Each joint of a powered leg turns about one axle. It stays fixed in a central bracket while the outer housing swings round it.

Distances are from the leg's middle plane, the same on both sides:

- Bracket cheeks with 12 mm bores: 18.3 to 23.9 mm
- An M3 threaded hole in each cheek, pointing at the axis: 21.1 mm
- PTFE-lined bushes, 12 mm bore: 24 to 33 mm
- Housing's outer face: 33 mm; the axle may not stand beyond it

One end takes a magnet carrier with a stem 6 mm in diameter and 8 mm long. The magnet must follow the bracket's angle.

The worst load is 5.6 kN, shared by the two bushes, with up to 120° of swing. Sweat may reach it. Make 20 a year.

The bushes need a hard, smooth and rust-resistant surface, which points to 420 stainless: turned, hardened, then ground to 11.98 mm.

At 65 mm long, the axle ends 0.5 mm inside each outer face. Half the load acts about 7.9 mm outside the cheek's middle. At the locking flats that is 2.8 kN × 7.9 mm / 150 mm³, about 150 MPa of bending. That leaves room for a 6 mm bore right through, which holds the magnet's stem and saves weight.

Two flats, 5 mm wide and 0.6 mm deep, face the cheeks' threaded holes. A set screw on each keeps the axle from turning or sliding. Any mark it leaves lies below the ground surface, so the axle can still be drawn out. Chamfers of 0.5 mm lead it into the bushes.

CAD program (CadQuery, mm):

```python
"""Axle."""

import cadquery as cq

CHEEK_IN, CHEEK_OUT = 18.3, 23.9
PIN_CHAMFER = 0.5
AXLE_D, AXLE_PLAY, AXLE_BORE, AXLE_HALF = 12, 0.02, 6, 32.5
AXLE_FLAT = 5.4
AXLE_FLAT_W = 5
CHEEK_MID = (CHEEK_IN + CHEEK_OUT) / 2

flats = (
    cq.Workplane("XY")
    .pushPoints([(AXLE_FLAT + 1, 0, -CHEEK_MID), (AXLE_FLAT + 1, 0, CHEEK_MID)])
    .box(2, AXLE_D, AXLE_FLAT_W)
)

axle = (
    cq.Workplane("XY")
    .circle((AXLE_D - AXLE_PLAY) / 2)
    .extrude(AXLE_HALF, both=True)
    .faces("<Z or >Z")
    .edges()
    .chamfer(PIN_CHAMFER)
    .faces(">Z")
    .workplane()
    .hole(AXLE_BORE)
    .cut(flats)
)

result = axle
```
